- Ends the bottom of an upright in a lifting carriage. The carriage's bare frame stands on four of these on the workshop floor until it goes into the crane.
- Upright: square steel tube, 38.1 mm outside, 3 mm wall, cut square.
- Load: 1.2 kN, when the frame, at most 250 kg, rocks onto two of its feet.
- In service the carriage passes a gearbox whose side stands 23 mm outside the tube's outer face. Keep at least 15 mm free there. The other sides are open.
- Must not mark a painted concrete floor or catch on it when the carriage is pushed.
- 160 a year.

A bare tube end would put 1.2 kN on about 420 mm² of edge, roughly 3 MPa, and its corners could cut into the floor's paint. A square of 60 by 60 mm brings that below 1 MPa and closes the tube as well.

I cut it by laser from 9.53 mm S235, which welds readily to the tube and stays flat under the overhang. It has no holes.

The gearbox decides where the plate sits. Centred on the tube, it would stand out 11 mm and leave only 12. Set 3 mm beyond the tube's outer face, it leaves 20 mm, and the rest of the overhang goes inward, where there is room. Because the plate is square and plain, it fits all four uprights, whichever of its four sides is turned outward. The 5 mm corner radii take off its points only as seen from above. A bottom edge left square would scrape the paint and catch on joints in the floor when the carriage is pushed, so it has a 2 mm radius all round, milled on after the laser cutting. The plate must be welded on with the rounded edge down; the flat of 56 by 56 mm that remains still carries the 1.2 kN at about 0.4 MPa.

CAD program (FreeCAD, mm):

```python
"""Post foot."""

import FreeCAD as App
import Part
from FreeCAD import Vector

T10 = 9.53

POST_FOOT = 60
FOOT_ROUND = 2  # on the bottom edge, which slides over the workshop floor

corner = 5

piece = Part.makeBox(POST_FOOT, POST_FOOT, T10, Vector(-POST_FOOT / 2, -POST_FOOT / 2, -T10))
uprights = [e for e in piece.Edges if abs(e.CenterOfMass.z + T10 / 2) < 0.001]
piece = piece.makeFillet(corner, uprights)
bottom = [e for e in piece.Edges if abs(e.CenterOfMass.z + T10) < 0.001]
piece = piece.makeFillet(FOOT_ROUND, bottom)

result = piece
Part.show(result)
```
